Where a robot's forearm tube meets its cast elbow, four set screws and a bonded joint lie open to rust dust, splashes and traces of grease. A soft cover has to close that place, a groove 5.5 wide round a 74 mm seat between neighbours 76 across, and still let a fitter bare the screws without tools. It comes over the 76 mm tube from its far end, carries no load and doesn't move in use; 500 are needed each year.

A plain closed ring has no joint that could gape, and rubber lets it pass the 76 mm tube and still grip the 74 mm seat. I choose NBR because it stands grease, and mould it, as a ring cut from sheet and glued would open at its seam.

The bore is 73.3, so on its seat the ring stays stretched by 1% and holds by itself. On the way there it stretches by under 4%, which a hand can manage. It is 5.5 wide and fills the groove from side to side. The wall is 1.6 against a groove 1 deep, so it stands about 0.6 proud of the tube all round, and a thumb can roll it out.

The part in build123d (millimetres):

```python
"""Elbow band."""

from dataclasses import dataclass
from build123d import *

BOND = 0.1
EDGE = 0.4
GAP = 8
RECESS = 5
TWIST = 10
STRETCH = 1.01
RING_WALL = 1
BAND_PROUD = 0.25
LIP_T = 1.5
SEAL_W = 5
HUB_CORD = 1
WINDING_GAP = 1.25
PRELOAD_H = 1.5
CLIP_ROOM = 0.6
TRACK_STEP = 0.1
CAM_WEB = 1
PIN_HEIGHT = 4
PIN_STROKE = 3
PIN_GAP = 0.6
LUG_WALL = 2
PIN_HEAD = (1.5, 1)
STAR_T = 1.5
BRAKE_PLATE_T = 0.5
LINING_T = 0.5
BRAKE_SPRING_H = 1.5
HUB_SEAT = (7, 10.5)
MAGNET_BOSS = (2.5, 3.5)
SPACER_H = 20


@dataclass(frozen=True)
class Module:
    """The sizes of one joint module. Pairs along the axis run from the output toward the cap."""

    name: str
    barrel: float
    neck: float
    wall: float
    rim: float  # the output end
    port: float  # the side port's face
    slant_z: float  # where the slanted rim crosses the axis
    top: float  # of the cap
    cap_wall: float
    crest: float  # of the crease between neck and barrel
    blend: float
    spigot: float
    coupling: tuple  # screw, length, circle, angles
    keyhole: float
    cells: tuple  # radii of the port's centre, inner and outer pockets, and their depth
    posts: tuple  # circle, length, angles
    plate: tuple  # centre plate, its screw circle, its hub
    board: float
    gear: float
    gear_screws: tuple  # screw, length, circle, count
    spline: tuple  # across, wide
    spline_screws: tuple  # length, circle, angles
    hub_t: float  # of the output flange
    race: tuple  # circle, roller, width
    cup: tuple  # across, brim
    front_t: float
    web_t: float
    bearing: tuple  # number, bore, outside, width, inner ring
    bore_clip: tuple  # behind the front bearing: groove, thick
    preload: tuple  # of the wave washer: thick, waves, newtons as fitted
    seal: float
    inner_seal: float  # wide
    spline_seal: tuple  # bore, cord
    stator: tuple  # across, bore, core, end turns
    rotor_bore: float
    carrier: tuple  # underside, top, screw, screw circle
    star: tuple  # across its tips, across its ring, radius at an arm's root
    pin: tuple  # across, long
    solenoid: tuple  # long, wide, high, between its screws
    plunger: tuple  # across, long
    spring: tuple  # of the slip brake: thickness of its three plies, free height, newtons as fitted
    clip: tuple  # groove, thick
    tube: float
    tube_bearing: tuple  # as bearing
    magnet: tuple  # across, radius of its sensor
    bundle: float  # the bus wires, as the grommet grips them
    spacer_circle: float
    motor_leads: tuple  # plug, wire, amperes
    lead_hole: float
    ratio: int
    rating: tuple  # rated N m, peak N m, degrees a second

    out = property(lambda s: GAP - s.rim)  # from the origin to the next port's face
    face = property(lambda s: -s.out - RECESS)
    spline_z = property(lambda s: s.face + s.hub_t)
    race_z = property(lambda s: s.spline_z + s.spline[1])
    brim_z = property(lambda s: s.race_z + 1 + s.race[2])
    front_z = property(lambda s: s.brim_z + s.cup[1])
    shoulder = property(lambda s: s.front_z + s.front_t)
    front_bearing = property(lambda s: s.front_z + SEAL_W + CLIP_ROOM + s.clip[1])
    bearing_back = property(lambda s: s.front_bearing + s.bearing[3])
    rear_bearing = property(lambda s: s.deck - LIP_T - PRELOAD_H - s.bearing[3])
    motor_z = property(lambda s: s.rear_bearing - WINDING_GAP - s.stator[3] - s.stator[2] / 2)
    core = property(lambda s: (s.motor_z - s.stator[2] / 2, s.motor_z + s.stator[2] / 2))
    cam = property(lambda s: (s.spline_z + 1, s.race_z, s.race_z + 7))  # wave generator: face, back, end of its hub
    deck = property(lambda s: s.carrier[1])
    star_z = property(lambda s: s.deck + PIN_HEIGHT - STAR_T / 2)
    spring_z = property(lambda s: s.star_z - LINING_T - BRAKE_PLATE_T - BRAKE_SPRING_H)
    clip_z = property(lambda s: s.star_z + STAR_T + LINING_T + BRAKE_PLATE_T)
    pin_tail = property(lambda s: s.star[0] / 2 + PIN_GAP + s.pin[1])  # its radius, with the brake off
    pin_stop = property(lambda s: s.pin_tail - PIN_HEAD[1] - PIN_STROKE)  # radius of the face that its head drops on
    lug = property(lambda s: (s.star[0] + 2, 2 * s.pin_stop, s.deck + PIN_HEIGHT + s.pin[0] / 2 + LUG_WALL))  # inside, outside, top
    shaft_span = property(lambda s: (s.cam[0] + s.inner_seal + CAM_WEB, s.deck + HUB_SEAT[1]))
    board_z = property(lambda s: s.deck + SPACER_H)
    tube_span = property(lambda s: (s.face + 1, s.board_z + 1.5))
    room = property(lambda s: s.barrel - 2 * s.wall)
    pilot = property(lambda s: s.stator[0] - 2)
    journal = property(lambda s: s.bearing[1])
    seat = property(lambda s: s.journal + 0.01)  # k5
    track = property(lambda s: s.journal - TRACK_STEP)  # of the lip seal, within h11; the bearing passes over it freely
    shaft_bore = property(lambda s: s.tube + (4 if s is LARGE else 1))
    stub = property(lambda s: s.bearing[1] - 1)  # in the wave generator
    flats = property(lambda s: s.stub - 0.8)  # on both ends of the shaft
    solenoid_feet = property(lambda s: [(s.solenoid[0] / 2 + 0.5, side * s.solenoid[3] / 2) for side in (-1, 1)])  # from its front
    board_hole = property(lambda s: s.tube + 2 * MAGNET_BOSS[0] + 2)
    tie_post = property(lambda s: s.pilot / 2 - 2.5)  # its radius, at the bus notch
    lead_circle = property(lambda s: s.pilot - s.lead_hole - 2)
    o_ring = property(lambda s: s.gear_screws[2] - 12)
    hub_seal = property(lambda s: (s.plate[2] - 2 * HUB_CORD, HUB_CORD))
    port_net = property(lambda s: "+48V" if s is LARGE else "+48V_IN")  # a wrist's board has a fuse behind its port
    sleeve = property(lambda s: s.spigot + BOND + 2 * RING_WALL)  # of the sliding ring
    port_plane = property(lambda s: Plane((s.port, 0, 0), x_dir=(0, 0, 1), z_dir=(1, 0, 0)))


LARGE = Module(
    "Large", barrel=122, neck=119, wall=4, rim=-64, port=68.5, slant_z=48, top=82, cap_wall=3, crest=-33, blend=4,
    spigot=114, coupling=(5, 16, 101, tuple(range(15, 360, 30))), keyhole=10, cells=(15, 39, 53, 24),
    posts=(100, 34, (45, 140, -140, -45)), plate=(36, 27, 20), board=104,
    gear=110, gear_screws=(4, 35, 102, 12), spline=(85, 10), spline_screws=(20, 77, tuple(22.5 * k for k in range(16))), hub_t=9,
    race=(87, 7, 20), cup=(62, 3), front_t=5, web_t=8, bearing=(6005, 25, 47, 12, 32), seal=40, inner_seal=5, spline_seal=(66, 1.5),
    stator=(85, 53, 25, 7), rotor_bore=30, carrier=(33, 41, 4, 100), star=(42, 32, 4), pin=(6, 12), spring=(1.05, 3.2, 165),
    bore_clip=(49.5, 1.75), preload=(0.45, 5, 138), solenoid=(20, 16, 13, 23), plunger=(5, 16),
    clip=(23.9, 1.2), tube=15, tube_bearing=(6702, 15, 21, 4, 17), magnet=(28, 15), bundle=5.4,
    spacer_circle=72, motor_leads=("VH 3", "AWG18", 9), lead_hole=8, ratio=121, rating=(133, 207, 150))
SMALL = Module(
    "Small", barrel=78, neck=75.5, wall=3, rim=-47, port=47.5, slant_z=32, top=60, cap_wall=2, crest=-26, blend=3,
    spigot=71, coupling=(3, 12, 62, tuple(a for a in range(30, 360, 30) if a != 180)), keyhole=6.8, cells=(9.5, 23.5, 33.5, 15),
    posts=(61, 28, (60, 180, -60)), plate=(27, 19, 14), board=67,
    gear=70, gear_screws=(3, 25, 64, 8), spline=(50, 6), spline_screws=(16, 44, tuple(a for a in range(0, 360, 30) if a % 90)), hub_t=8,
    race=(52, 5, 14), cup=(36, 2.5), front_t=3.5, web_t=6, bearing=(6902, 15, 28, 7, 19), seal=25, inner_seal=3, spline_seal=(38, 0.8),
    stator=(50, 29, 16, 4), rotor_bore=17, carrier=(18, 24, 3, 61), star=(26, 20, 2), pin=(4, 8.5), spring=(0.6, 2.4, 50),
    bore_clip=(29.4, 1.2), preload=(0.25, 4, 44), solenoid=(12, 10, 8, 15.4), plunger=(3, 11),
    clip=(14.3, 1), tube=10, tube_bearing=(6700, 10, 15, 4, 12), magnet=(21, 11.5), bundle=3.2,
    spacer_circle=44, motor_leads=("XH 3", "AWG24", 1.6), lead_hole=6, ratio=101, rating=(13.5, 34, 180))
FORE_TUBE = dict(d=76, wall=4, rib=8, circle=SMALL.coupling[2], screw=3, angles=tuple(range(30 + TWIST, 360, 60)))  # ribs
FORE_BAND = (74, 5.5)


def steps(start, *lands):
    """(diameter, z) corners of a stepped surface; each land is (diameter, where it ends)."""
    ends = [start, *(z for _, z in lands)]
    return [(d, z) for (d, _), span in zip(lands, zip(ends, ends[1:])) for z in span]


def contour(outside, inside=None, edge=EDGE):
    """The closed half section (radius, z) of a round piece, with a lead-in at every square outer corner."""
    inside = inside or [(0, outside[0][1]), (0, outside[-1][1])]
    corners, points = [Vector(d / 2, z) for d, z in [*outside, *inside[::-1]]], []
    for before, here, after in zip([corners[-1], *corners], corners, [*corners[1:], corners[0]]):
        come, go = here - before, after - here
        size = min(edge, 0.3 * come.length, 0.3 * go.length)
        if size and here.X and come.normalized().cross(go.normalized()).Z > 0.95:
            points += [here - come.normalized() * size, here + go.normalized() * size]
        else:
            points.append(here)
    return [(p.X, p.Y) for p in points]


def outline(points, plane=Plane.XY, radius=0):
    """A sketch of a polygon, its corners rounded."""
    turning = sum(a[0] * b[1] - a[1] * b[0] for a, b in zip(points, [*points[1:], points[0]]))
    with BuildSketch(plane) as sketch:
        Polygon(*(points if turning > 0 else points[::-1]), align=None)
        if radius:
            fillet(sketch.vertices(), radius)
    return sketch.sketch


def spin(section, mode=Mode.ADD):
    """Revolves a half section about Z into the piece being built."""
    revolve(outline(section, Plane.XZ), Axis.Z, mode=mode)


def ring(outside, bore, z0, z1, edge=EDGE):
    return contour(steps(z0, (outside, z1)), steps(z0, (bore, z1)), edge)


def drill(*patterns):
    """Cuts holes into the piece being built."""
    for holes in patterns:
        bit = revolve(outline(holes.section(), Plane.XZ), Axis.Z, mode=Mode.PRIVATE)
        add([mouth.location * bit for mouth in holes.mouths], mode=Mode.SUBTRACT, clean=False)


def round_piece(section, *patterns):
    with BuildPart() as piece:
        spin(section)
        drill(*patterns)
    return piece.part


def rubber_band(outside, seat, high):
    """Its bore is moulded smaller than the seat that it is stretched onto."""
    return round_piece(ring(outside + 2 * BAND_PROUD, round(seat / STRETCH, 1), 0, high, 0))


result = rubber_band(FORE_TUBE['d'], *FORE_BAND)
```
